Two adjustable stops on a grinder's table are each clamped by a hand lever on a T-bolt. A spacer is needed between stop and lever.

- The bolt is M8 x 50, measured from the face under its head. It passes through a 5 mm slot lip and a 26 mm stop before it reaches the spacer.
- The lever's hub is 15 mm across at its foot and tapped M8, 12 mm deep.
- The bolt must not bottom in the lever, and must reach at least 8 mm into it.
- Hand tightening gives about 3 kN.
- Dry grinding dust; handled daily.
- 1,000 a year.

The bolt fixes the length. After the lip and the stop, 50 - 31 = 19 mm of bolt is left, but the lever is only 12 mm deep. The spacer must be longer than 7 mm to keep the bolt from bottoming, and no longer than 11 mm to leave 8 mm in the lever. I make it 10 mm, which leaves 9 mm there and 3 mm in hand.

The bore is 8.5 mm, free on the bolt. The outside is 14 mm, just inside the lever's hub. With 0.5 mm chamfers the end faces still have about 62 mm², so 3 kN presses them at 48 N/mm², which is light for steel.

It is a plain ring, so it is turned from free-cutting bar and parted off, then zinc-plated against rust from handling.

The part in CadQuery (millimetres):

```python
"""Dog sleeve."""

import cadquery as cq

LEAD_IN = 0.5
DOG_SLEEVE = 10
DOG_SLEEVE_D = 14
DOG_BORE = 8.5


# A sleeve with broken edges
result = (
    cq.Workplane("XY")
    .circle(DOG_SLEEVE_D / 2)
    .circle(DOG_BORE / 2)
    .extrude(DOG_SLEEVE)
    .faces("<Z or >Z")
    .edges()
    .chamfer(LEAD_IN)
)
```
